Two of these flaps in each carburetor, 600,000 a year, cover the large barrels and are opened by the engine's suction alone. Each lies flat in an opening 50 mm wide that reaches 27.5 mm behind and 16 mm ahead of its shaft's axis, with corner radii of 24.5 mm at the rear and 13 mm in front. It is held under a flat on a 6 mm shaft, 2 mm below the axis, with M3 threads 16 mm either side of the middle, and swings 75°, rear edge down. At idle 0.8 L/s of air leaks through each opening and must cause less than 70 Pa of depression, while in service the flap bears up to 5 kPa.

The flap is blanked from 1 mm DC01 strip and zinc plated. Its long rear side bears little: 0.005 MPa on 27 mm gives about 11 MPa in bending.

It follows the opening with 0.25 mm of gap, so it reaches 27.25 mm behind the axis and 15.75 mm ahead, and suction always turns it the right way. The front corners have a 15 mm radius, a little rounder than the opening's.

The gap alone is about 65 mm², 27 mm² of it at the rounder front corners, and the idle leak would cause some 0.2 kPa across it. Two 8 mm vents, 8.5 mm ahead of the axis, add 100 mm². The air then moves at 0.8 L/s / (165 mm² × 0.65) = 7.5 m/s, and the depression is about 33 Pa. The screw holes are 3.4 mm, which lets the flap be centred before it is tightened.

The part in CadQuery (millimetres):

```python
"""Air valve. The shaft's axis lies over x = -51, with the rear toward -x; the face at z = 1 lies against the shaft."""

import cadquery as cq


def pair(x, y):
    return [(x, -y), (x, y)]


SECONDARY_X = -51
AIR_OPENING = (-78.5, -35, 6, 56)  # the air presses on the long rear side
AIR_VALVE = (SECONDARY_X, 119)
PLATE_T = 1

grow = -0.25
rear, front, inner, outer = AIR_OPENING
rear, front, half = rear - grow, front + grow, (outer - inner) / 2 + grow

AIR_SCREWS = 16

result = (
    cq.Workplane("XY")
    .center((rear + front) / 2, 0)
    .rect(front - rear, 2 * half)
    .extrude(PLATE_T)
    .edges("|Z and <X").fillet(24.5 + grow)
    .edges("|Z and >X").fillet(15)
    .faces(">Z").workplane(origin=(0, 0, 0))
    .pushPoints(pair(AIR_VALVE[0] + 8.5, 6.5)).hole(2 * 4)  # vents: the shut throttle's leak draws no fuel from the nozzle
    .faces(">Z").workplane(origin=(0, 0, 0))
    .pushPoints(pair(AIR_VALVE[0], AIR_SCREWS)).hole(2 * 1.7)
)
```
